A 550 g camera drone stands on two fixed skids, and this is the left one, 60,000 a year. With x to the left, y to the tail and z up from the ground, it meets the body's underside at z 87, where two keys, 2.2 x 3.4 mm and 1.4 mm high, hang at x 20.4, y -38.5 and 38.8. Beside each key, at the same y, two 1.7 mm thread-forming screws come down out of the body at x 17.2 and 23.6; the inner one reaches 5.8 mm below z 87, the outer one 4.6 mm. At worst it takes a touchdown of 97 N alone, and the drone, whose centre of mass is about 100 mm up, must stand on a 15° slope. The camera sweeps out to x 37.5 between z 18 and 41. The rear leg houses a radio aerial of 1.2 x 1.5 x 26 mm at z 49, a compass of 3.6 x 1.6 x 14 mm at z 22, and their leads from above; the aerial tolerates no metal nearby, and the compass no steel.

The aerial rules out a metal leg, so the skid is moulded in PC-ABS. It is a U: two legs joined by a runner, 6.4 mm wide fore and aft.

The bar is a channel with 1.2 mm walls, open toward the middle of the aircraft. That keeps it light, lets the mould open sideways, and gives the aerial, compass and leads a place to lie. Ribs cross it in the legs and along the runner.

Beside the camera the inner face runs from x 40 at z 18 to x 37.7 at z 41, just clear of the sweep. The feet reach x 48, which allows a sideways slope of atan(48/100) = 26°.

At touchdown each leg takes 48 N. Near its top the leg leans outward by 36°, and square to it the channel is 8.8 mm deep. That is 48 N x 17 mm on a section modulus of about 34 mm³, or 24 MPa, about half the yield stress of PC-ABS. The head is 11.4 mm wide, with a screw on either side of the key; the inner one is pulled with about 100 N, so its hole is 6.4 mm deep.

The part in CadQuery (millimetres):

```python
"""Left skid."""

import math
import cadquery as cq

WALL = 1.2
DRAFT = 0.6                     # degrees
PILOT = 1.35
KEEL_Z = 87
SKID_OUT = [(2, 49.0), (64, 42.6), (KEEL_Z, 26.4)]      # z, x of the outer face
SKID_IN = [(2, 41.8), (40, 37.8), (50, 36.4), (58, 34.4), (64, 31.9), (70, 27.9), (78, 21.9), (KEEL_Z, 15)]
LEG_FRONT = [(10, -49.5), (64, -41.5), (KEEL_Z, -38)]     # z, y of the middle
LEG_REAR = [(10, 54), (64, 44), (KEEL_Z, 38)]
SKID_T, SKID_BEVEL, RUNNER_Z = 6.4, 1.9, 4.8
FEET_X, FEET_Y, SOLE_RIM, SOLE_DEPTH = (41.9, 48), ((-42, -31), (33.5, 44.5)), 0.9, 0.9
KEY_PLAY = 0.1
SKID_SCREW_X, SKID_KEY, SKID_HEAD = (17.2, 23.6), (19.3, 21.5, 1.7), 7.2     # two screws in each leg, and between them a key: from, to, half width


def lean(height):
    return abs(height) * math.tan(math.radians(DRAFT))


def between(table, at):
    """Straight-line reading of a table of (place, value)."""
    (a, u), (b, v) = next((pair for pair in zip(table, table[1:]) if at <= pair[1][0]), table[-2:])
    return u + (v - u) * (at - a) / (b - a)


def side_plane(x):
    """Sketch y, z; depth along x."""
    return cq.Workplane("YZ", origin=(x, 0, 0))


def skid_section(y, z, across, wall=0, reach=0):
    """The skid's bar at (y, z), its thickness along across; with wall, the channel in it, which is open inboard."""
    points = []
    for side in (1, -1):
        half = SKID_T / 2 - wall
        bevel = SKID_BEVEL - wall * 0.6
        depth = between(SKID_OUT, z) - between(SKID_IN, z)
        row = []
        for offset, table, shift in ((half + lean(depth + reach), SKID_IN, -reach), (half, SKID_OUT, -bevel - wall * (1 + (z > 64) * 0.2)),
                                     (half - bevel, SKID_OUT, -wall * (1 + (z > 64) * 0.2))):
            height = z + side * offset * across[1]
            row.append((between(table, height) + shift, y + side * offset * across[0], height))
        points += row[::side]
    return cq.Wire.makePolygon([cq.Vector(*p) for p in points], close=True)


def skid_loop(wall=0, reach=0, top=KEEL_Z):
    """The loop as lengths of bar: for each leg its haunch, shank and heel, then the runner."""
    runs, heel, knee = [], LEG_FRONT[0][0], LEG_FRONT[1][0]
    ends = []
    for leg, way in ((LEG_FRONT, 1), (LEG_REAR, -1)):
        for levels in ((knee, 70, 78, top), (heel, 25, 40, 50, 58, knee)):
            runs.append(cq.Solid.makeLoft([skid_section(between(leg, z), z, (way, 0), wall, reach) for z in levels]))
        r = heel - RUNNER_Z
        arc = [(math.cos(math.radians(a)), math.sin(math.radians(a))) for a in (0, 22.5, 45, 67.5, 90)]
        bend = [skid_section(leg[0][1] + way * r * (1 - c), heel - r * s, (way * c, s), wall, reach) for c, s in arc]
        runs.append(cq.Solid.makeLoft(bend))
        ends.append(bend[-1])
    runs.append(cq.Solid.makeLoft(ends, True))
    return cq.Workplane(obj=runs[0].fuse(*runs[1:]).clean())


SKID_SEATS = [between(leg, KEEL_Z - 3) for leg in (LEG_FRONT, LEG_REAR)]
SKID_SCREWS, SKID_PILOT = [(x, y) for x in SKID_SCREW_X for y in SKID_SEATS], 6.4


def skid_feet():
    feet = side_plane(FEET_X[0])
    for a, b in FEET_Y:
        foot = side_plane(FEET_X[0]).polyline([(a, 0), (b, 0), (b + 0.8, 2.5), (a - 0.8, 2.5)]).close()
        feet = feet.add(foot.extrude(FEET_X[1] - FEET_X[0], taper=DRAFT))
    return feet.combine()


def skid_soles(mouth=-1):
    x0, x1 = FEET_X
    y0, y1 = FEET_Y[0]
    outline = (
        cq.Sketch()
        .push([((x0 + x1) / 2, (a + b) / 2) for a, b in FEET_Y])
        .rect(x1 - x0 - 2 * SOLE_RIM, y1 - y0 - 2 * SOLE_RIM)
        .reset()
        .vertices()
        .fillet(1.2 - SOLE_RIM)
    )
    return cq.Workplane("XY", origin=(0, 0, SOLE_DEPTH)).placeSketch(outline).extrude(mouth - SOLE_DEPTH, taper=-2)


def skid_channel():
    return skid_loop(WALL, 3, KEEL_Z - SKID_HEAD)


def skid_pockets():
    """They take the shell's keys, and core out the legs' heads."""
    x0, x1, half = SKID_KEY
    outline = (
        cq.Sketch()
        .push([((x0 + x1) / 2, y) for y in SKID_SEATS])
        .rect(x1 - x0 + KEY_PLAY, 2 * half + KEY_PLAY)
        .reset()
        .vertices()
        .fillet(0.5 + KEY_PLAY / 2)
    )
    return cq.Workplane("XY", origin=(0, 0, KEEL_Z)).placeSketch(outline).extrude(1.4 - SKID_HEAD, taper=1)


def make_left_skid():
    skid = skid_loop().union(skid_feet())

    ribs = (
        side_plane(50)
        .pushPoints([(y, 5) for y in (-33, 2.5, 38)])
        .rect(1.5, 10)
        .extrude(SKID_IN[0][1] + 0.4 - 50, taper=DRAFT)
    )
    cross_ribs = (
        side_plane(50)
        .pushPoints([(leg[0][1], 34) for leg in (LEG_FRONT, LEG_REAR)])
        .rect(24, 1.6)
        .extrude(between(SKID_IN, 34) + 1.6 - 50, taper=DRAFT)
    )
    skid = skid.cut(skid_channel().cut(ribs).cut(cross_ribs))

    below_keel = cq.Workplane("XY", origin=(0, 0, 70)).box(40, 120, KEEL_Z - 70, centered=(False, True, False))
    for leg in (LEG_FRONT, LEG_REAR):                       # a square shoulder for the inner screw
        ends = [(between(leg, z), z) for z in (KEEL_Z - SKID_HEAD + 0.02, KEEL_Z + 1)]
        outline = [(y + side * (SKID_T / 2 - 0.4), z) for side in (1, -1) for y, z in ends[::side]]
        shoulder = (
            side_plane(SKID_SCREW_X[1])
            .polyline(outline)
            .close()
            .extrude(SKID_IN[-1][1] + 0.2 - SKID_SCREW_X[1], taper=DRAFT)
        )
        skid = skid.union(shoulder.intersect(below_keel))

    # Cored holes for thread-forming screws; PILOT is their size halfway down the screw.
    pilots = (
        cq.Workplane("XY", origin=(0, 0, KEEL_Z))
        .pushPoints(SKID_SCREWS)
        .circle(PILOT / 2 + lean(2))
        .extrude(-SKID_PILOT, taper=DRAFT)
    )
    return skid.cut(pilots).cut(skid_pockets()).cut(skid_soles())


result = make_left_skid()
```
